- The point by which a stuck tracked platform is pulled out by its front.
- It is welded to the middle of the front bar, a 20 mm square steel tube lying across the machine. The bar's front face and underside are free.
- Datum: the bar's lower front edge. The loop should point down and forward, 27 degrees from vertical, so that a hook goes in from the front.
- The opening must take a hook or shackle up to 60 mm wide.
- Load: 2.5 kN straight ahead.
- Outdoors, in mud and snow. It is coated together with the frame.
- 30 a year, without a dedicated press tool.

A straight pull bends the loop, since it points mostly downward. Across the loop act 2.5 kN x cos 27 = 2.2 kN, shared by two legs, with a lever of 45 mm from the bar's edge to the middle of the bow. That is 50 N m in each leg. Round bar of 14 mm holds it at about 190 MPa, under the 235 MPa yield of S235. A 12 mm bar would reach 295 MPa.

The bar is bent round a former to a 43 mm middle radius, which leaves 72 mm clear inside for the hook.

Its ends run 8 mm past the edge of the front bar and are notched at a right angle, turned by 27 degrees. So the loop sits over the edge, finds its own tilt, and can be welded to both the front face and the underside. Both notches are milled in one set-up, which keeps them in line.

The model, in build123d:

```python
"""Tow loop, drawn flat. The origin is the middle of the front bar's lower front edge.
+Y runs out along the loop, which is down and forward on the machine; +Z points to the back and down."""

from build123d import *

TUBE = 20
LOOP_D, LOOP_R, LOOP_TILT, LOOP_LEG, LOOP_SEAT = 14, 43, 27, 2, 8
Y = Vector(0, 1, 0)

with BuildPart() as part:
    with BuildLine():
        Line((-LOOP_R, -LOOP_SEAT), (-LOOP_R, LOOP_LEG))
        ThreePointArc((-LOOP_R, LOOP_LEG), (0, LOOP_LEG + LOOP_R), (LOOP_R, LOOP_LEG))
        Line((LOOP_R, LOOP_LEG), (LOOP_R, -LOOP_SEAT))
    with BuildSketch(Plane((-LOOP_R, -LOOP_SEAT, 0), z_dir=Y)):
        Circle(LOOP_D / 2)
    sweep()
    with Locations(Rot(X=LOOP_TILT)):
        Box(4 * LOOP_R, TUBE, TUBE, align=(Align.CENTER, Align.MAX, Align.MIN), mode=Mode.SUBTRACT)

result = part.part
```
